A dividing head's worm is swung into mesh by a hand lever, and this part is where the lever comes to rest; it must be adjustable by about 4 mm across the lever, which feeds the worm up to 0.2 mm deeper and so sets the backlash, and then stay put. The lever is a 12 mm round rod that points straight out from its pivot axis, 13 mm above the body's flat iron face, with a 20 mm ball centred 63.5 mm from the axis; a flange 6 mm high turns on the same face out to 38 mm radius. Hands push on the ball with up to 120 N, chips and coolant are about, and 600 pieces a year are required.

Fine adjustment with one screw points to an eccentric post: ease the screw, turn the post, tighten. It is turned from C45, drilled off centre and blackened.

The post is 18 mm in diameter with a 6.6 mm hole for an M6 screw, 4 mm off centre. A quarter turn therefore shifts the contact by the 4 mm asked. At this offset the screw's 10 mm head just reaches the post's edge, and 1.7 mm of steel remains beside the hole.

It stands 18 mm high, 5 mm past the rod's centreline, so the rod meets its plain side. Contact is about 50 mm from the pivot, which leaves 0.8 mm to the ball; with the post turned a quarter to feed the worm deeper, 3 mm is left to the flange. The push there is 120 × 63.5 / 50.5 = 150 N. On a 4 mm arm it tries to turn the post with 0.6 Nm, which the tightened screw resists by friction.

The part in FreeCAD (millimetres):

```python
"""Mesh stop. An eccentric post that the worm's lever meets when the worm is in mesh."""

import FreeCAD as App
import Part
from FreeCAD import Vector

EDGE = 0.5
STOP_D = 18
STOP_H = 18
STOP_THROW = 4

post = Part.makeCylinder(STOP_D / 2, STOP_H)
rims = [e for e in post.Edges if isinstance(e.Curve, Part.Circle)]
post = post.makeChamfer(EDGE, rims)
post = post.cut(Part.makeCylinder(6.6 / 2, STOP_H, Vector(-STOP_THROW, 0, 0)))

result = post
Part.show(result)
```
